In the drive box of a therapy glove, a tube pushes a rod that closes one finger. This part sits on the tube and sets how far the finger may close.

- The tube is stainless steel, 3.5 mm in diameter. Its axis runs 16 mm above a flat floor.
- At the limit, the part's front meets the flat end of a fixed bush, 7.6 mm in diameter and open in the middle to 5.6 mm.
- It must hold anywhere along the tube against the actuator's peak of 66 N.
- A therapist sets it from above with the fingers, for each patient, and must always find its control facing up.
- The next tube runs 26 mm to the side.
- It must not mark or dent the tube.
- Dry, indoor use; 1,500 a year.

A set screw would dent the thin tube, so I clamp it all round. The collar is an 8 mm slice of aluminium bar, 14 mm wide, reamed to 3.53 mm, tapped M3 and then slit.

The slit is 13 mm deep and leaves a hinge of only 1 mm, so little of the screw's force is lost in bending it. The screw stands 10.1 mm from the hinge and the tube 5.5 mm. A finger-tight 0.2 N m gives about 330 N in an M3 screw, hence 610 N on the tube. With a friction of 0.12 on both jaws, that holds about 147 N, twice the 66 N asked.

The lower jaw runs down as a foot to 1 mm above the floor. The collar can then turn by only some 8° one way and 14° the other before a corner touches, which keeps the screw on top. Both ends of the bore are chamfered, so it slides on easily.

The model, in CadQuery:

```python
"""Stop collar. A slit clamp on the push tube. With the digit closed as far as the patient bears, it is slid up to the stop bush and screwed tight. The tube's axis is the x axis; the floor is at z = -16."""

import cadquery as cq

PIN_CHAMFER = 0.3
AXIS_Z = 16
PUSH_TUBE_D = 3.5
COLLAR_T, COLLAR_Y, COLLAR_Z, COLLAR_BORE = 8, (-6, 8), (1 - AXIS_Z, 5), PUSH_TUBE_D + 0.03
COLLAR_HINGE_T = 1  # behind the slit: it bends easily, so that a finger-tight screw grips the tube harder than the actuator pushes
COLLAR_SLIT_W, COLLAR_SLIT_Y, COLLAR_SCREW_Y, COLLAR_SCREW_L = 1, COLLAR_Y[0] + COLLAR_HINGE_T, 4.6, 10
COLLAR_TAP_L, COLLAR_DRILL_L = COLLAR_SCREW_L + 1.5, COLLAR_SCREW_L + 3
CLEAR_M3 = 3.4
CORES = {3: 2.5, 4: 3.3, 5: 4.2}  # tap drills

slit = cq.Workplane("XY", origin=(0, COLLAR_SLIT_Y, 0)).box(
    2 * COLLAR_T, COLLAR_Y[1] - COLLAR_SLIT_Y, COLLAR_SLIT_W, centered=(True, False, True)
)

result = (
    cq.Workplane("XY", origin=(0, COLLAR_Y[0], COLLAR_Z[0]))
    .box(COLLAR_T, COLLAR_Y[1] - COLLAR_Y[0], COLLAR_Z[1] - COLLAR_Z[0], centered=(True, False, False))
    .faces(">X")
    .workplane(origin=(0, 0, 0))
    .hole(COLLAR_BORE)
    .edges("%CIRCLE")
    .chamfer(PIN_CHAMFER)
    .faces(">Z")
    .workplane(origin=(0, COLLAR_SCREW_Y, 0))
    .hole(CLEAR_M3, COLLAR_Z[1])
    .faces(">Z")
    .workplane(origin=(0, COLLAR_SCREW_Y, 0))
    .hole(3, COLLAR_TAP_L)
    .faces(">Z")
    .workplane(origin=(0, COLLAR_SCREW_Y, 0))
    .hole(CORES[3], COLLAR_DRILL_L)
    .cut(slit)
)
```
